An electric actuator under a chair's seat swings the leg rest. Its rear eye is held between two equal plates, of which this is one. Datum: the axis of the eye's pin.

- Pin: 10 mm in diameter, across the chair. The eye is about 20 mm wide.
- Two aluminium cross bars above, undersides 61 mm over the pin. One reaches from 75 to 45 mm ahead of it, the other from 60 to 90 mm behind. The plate is welded to both.
- The actuator lies almost level and pushes its eye rearward with up to 5 kN, shared by the two plates.
- The eye turns by a few degrees as the leg rest moves.
- The actuator's gearbox is wider than the gap between the plates. It begins 18 mm ahead of the pin and reaches 22 mm above and below the pin's axis.
- No heat treatment after welding.
- Open to spray from below.
- Yearly need: 20.

Each plate takes 2.5 kN at 61 mm below the bars, a moment of 152 N m. One thin bar would be twisted by that. Spread over two bars whose middles are 135 mm apart, it becomes a push and a pull of about 1.1 kN.

So the plate is a hanging triangle, 165 mm long at the top and narrow at the pin. Its rear edge slants up to the rear bar. Its front edge stands only 14 mm ahead of the pin and turns forward 30 mm above it, to clear the gearbox. At both ends it is still 14 mm deep for the welds.

It is laser-cut from 6 mm 6061-T6, which welds to the bars and is anodised with them. Bearing pressure at the pin is 2,500 N / (10 × 6 mm) = 42 MPa, low for a joint that hardly turns, so no bush is needed.

The 10.1 mm hole is reamed through both plates after welding, because the heat would otherwise put the two holes out of line. The laser cuts it to 9 mm only, to leave metal for this. A 9.8 mm drill then goes through both plates in one pass and brings the holes into line, and the reamer takes the last 0.3 mm; the model shows the hole finished.

The model, in FreeCAD:

```python
"""Swing lug."""

import FreeCAD as App
import Part
from FreeCAD import Vector

BAR_W = 30
BAR_H = 20
SEAT_Z = 840
SEAT_PAN_T = 3
BAR_Z = SEAT_Z - SEAT_PAN_T - BAR_H / 2
BEAM_TOP = BAR_Z - BAR_H / 2
WING_REAR = 120
ACTUATOR_BAR_Y = -30
PIN_BORE = 10.1
LEG_T = 6
SWING_EYE_Y = 30
SWING_EYE_Z = 756


def rounded_plate(thickness, *corners):
    """A plate centred on the XY plane; a corner is (x, y), or (x, y, its own radius)."""
    points = [Vector(c[0], c[1], -thickness / 2) for c in corners]
    outline = Part.makePolygon(points + points[:1])
    plate = Part.Face(outline).extrude(Vector(0, 0, thickness))
    for c in corners:
        if len(c) > 2:
            middle = Vector(c[0], c[1], 0)
            edges = [e for e in plate.Edges if e.CenterOfMass.distanceToPoint(middle) < 1e-4]
            plate = plate.makeFillet(c[2], edges)
    return plate


def make_swing_lug():
    """It hangs under two bars of the seat, which share the actuator's moment."""
    top, front, rear = BEAM_TOP - SWING_EYE_Z, ACTUATOR_BAR_Y - BAR_W / 2 - SWING_EYE_Y, WING_REAR - SWING_EYE_Y
    plate = rounded_plate(LEG_T, (front, top), (front, top - 14), (-14, 30, 6), (-14, -14, 13), (12, -14, 13), (rear, top - 14), (rear, top))
    bore = Part.makeCylinder(PIN_BORE / 2, LEG_T + 2, Vector(0, 0, -LEG_T / 2 - 1))
    return plate.cut(bore)


result = make_swing_lug()
Part.show(result)
```
